A robot cart's chassis has two steel rails along its top. This member ties them together at each end; the front one also carries a camera.

- The rails are 30 mm square with 2 mm walls, and their inner faces are 316 mm apart. The member is welded between them.
- A flat cover lies on the rails, so nothing may stand above them. At each end a flat lidar bracket lies under one of the rails and reaches to its inner face, right beside the member, so nothing may stand below them there either.
- Camera bracket: 2 mm sheet, flat against the member's rearward face, which lies 32 mm behind the rails' ends. Two M4 screws, 40 mm apart about the middle and at half the rails' height, are driven from behind. The far side cannot be reached.
- Load: at most 150 N along the member, when the loaded cart brakes sideways. The camera weighs under 0.1 kg.
- Indoors. 200 a year; front and rear should be the same piece.

The load hardly matters: 150 N on some 220 mm² of steel is under 1 MPa. What counts is a good weld and a flat face, so I use the rails' own section, 30 × 30 × 2 tube in S235. Its faces then lie flush with theirs, and it stays within the 32 mm.

It is sawn square to 316 mm and drilled in a jig. The inside of the tube cannot be reached for nuts, and a 2 mm wall is thin for an M4 thread. Two 6 mm holes, 20 mm either side of the middle, therefore take rivet nuts. They are countersunk so that the nuts' heads lie flush and the bracket sits flat. The rear member has the same holes and leaves them empty. Only the two upright seams at each end are welded: a bead on top would lift the cover, and one underneath would foul the lidar bracket. Two seams of 24 mm with a throat of 1.4 mm give 67 mm², on which 150 N is some 2 MPa. Powder coating follows the welding.

The part in CadQuery (millimetres):

```python
"""Top cross. It lies along x, about its middle; z points to the rear of the cart, so the face with the holes is the rearward one."""

import cadquery as cq

POST_Y = 173
TUBE = 30
TUBE_WALL = 2
TUBE_CORNER = 3
RIVET_D = 6
CAMERA_SCREW_Y = 20
SIGNS = (1, -1)


def square_tube(length):
    """A length of square steel tube along x, about the origin."""
    bore = TUBE - 2 * TUBE_WALL
    inside = cq.Workplane("XY").box(length, bore, bore).edges("|X").fillet(TUBE_CORNER - TUBE_WALL)
    return cq.Workplane("XY").box(length, TUBE, TUBE).edges("|X").fillet(TUBE_CORNER).cut(inside)


def nut_seats(tube, places):
    """Holes for rivet nuts whose small heads lie flush."""
    return (
        tube.faces(">Z")
        .workplane(origin=(0, 0, TUBE / 2))
        .pushPoints(places)
        .cskHole(RIVET_D, RIVET_D + 1, 90, depth=TUBE_WALL)
    )


CAMERA_NUTS = [(s * CAMERA_SCREW_Y, 0) for s in SIGNS]


def make_top_cross():
    tube = square_tube(2 * POST_Y - TUBE)
    return nut_seats(tube, CAMERA_NUTS)


result = make_top_cross()
```
